- Cylindrical wall of a freeze dryer's cold pot. Vapour freezes on its inside; trays 200 across are also lowered into it on a rack 207 across.
- Datum: vertical axis, z = 0 at the lower edge; angles anticlockwise from above, 0° to the machine's right; mm.
- Floor: a dished piece, 220 inside and 223 outside, meets the lower edge.
- Mouth ring: a rebate of 223.4 takes the top; its seat is at z 216.8 and its underside at z 211.8. The ring is warmer than the wall.
- Cooling coil: copper tube, 9.5 across, soldered round the outside, centred from z 15 to 130.
- Pipes at z 175: one of 19 at 180°, two necks of 12 at 0° and 270°.
- Outside pressure 0.101 MPa, full vacuum inside.
- -55 °C, ice and meltwater.
- 300 a year.

This wall must pass cold from the coil, stay round under vacuum and stand meltwater. It is 304 sheet, 1.5 mm thick, laser cut flat with its holes, rolled and seam welded. The seam is a butt joint, since a lap would lift the coil off the wall.

The 220 mm bore leaves 6.5 mm round the rack. The height is 216.8 mm, from the floor's edge to the seat in the mouth ring.

In theory it buckles at 0.92 x 193,000 x (1.5/111)^2.5 / (217/111) = 1.9 MPa. Half of that, for a real shape, is still nine atmospheres.

A thicker wall would also bring more heat down from the mouth. Over the 82 mm to the middle of the coil's top turn, this one leads 15 x 0.00104 / 0.082 = 0.19 W per kelvin.

The holes are 19.3 and 12.3 mm, 0.3 mm over their pipes, which is a close fit for a tight weld.

CAD program (build123d, mm):

```python
"""Trap wall."""

from build123d import *

HEIGHT = 750
SKIN = 1.2
PLATE = 2
BUSH_H = 10
DECK_TOP = HEIGHT - SKIN - BUSH_H
DECK_Z = DECK_TOP - PLATE
POT_R = 110
POT_T = 1.5
POT_Z = 525
REBATE = 5
STUB_Z = 700
STUB_D = 19
STUB_PLAY = 0.3
BOSS_NECK = 12
BOSS_ANGLES = (270, 0)
ON = (Align.CENTER, Align.CENTER, Align.MIN)
CUT = Mode.SUBTRACT
WALL_H = DECK_Z + REBATE - POT_Z
WALL_HOLES = {180: STUB_D + STUB_PLAY, **{angle: BOSS_NECK + STUB_PLAY for angle in BOSS_ANGLES}}


def radial(angle, r, z):
    """A place about the z axis whose own z points outward."""
    return Rot(0, 0, angle) * Pos(r, 0, z) * Rot(0, 90, 0)


with BuildPart() as wall:
    Cylinder(POT_R + POT_T, WALL_H, align=ON)
    Hole(POT_R)
    for angle, d in WALL_HOLES.items():
        with Locations(radial(angle, POT_R, STUB_Z - POT_Z)):
            Cylinder(d / 2, 10, mode=CUT)

result = wall.part
```
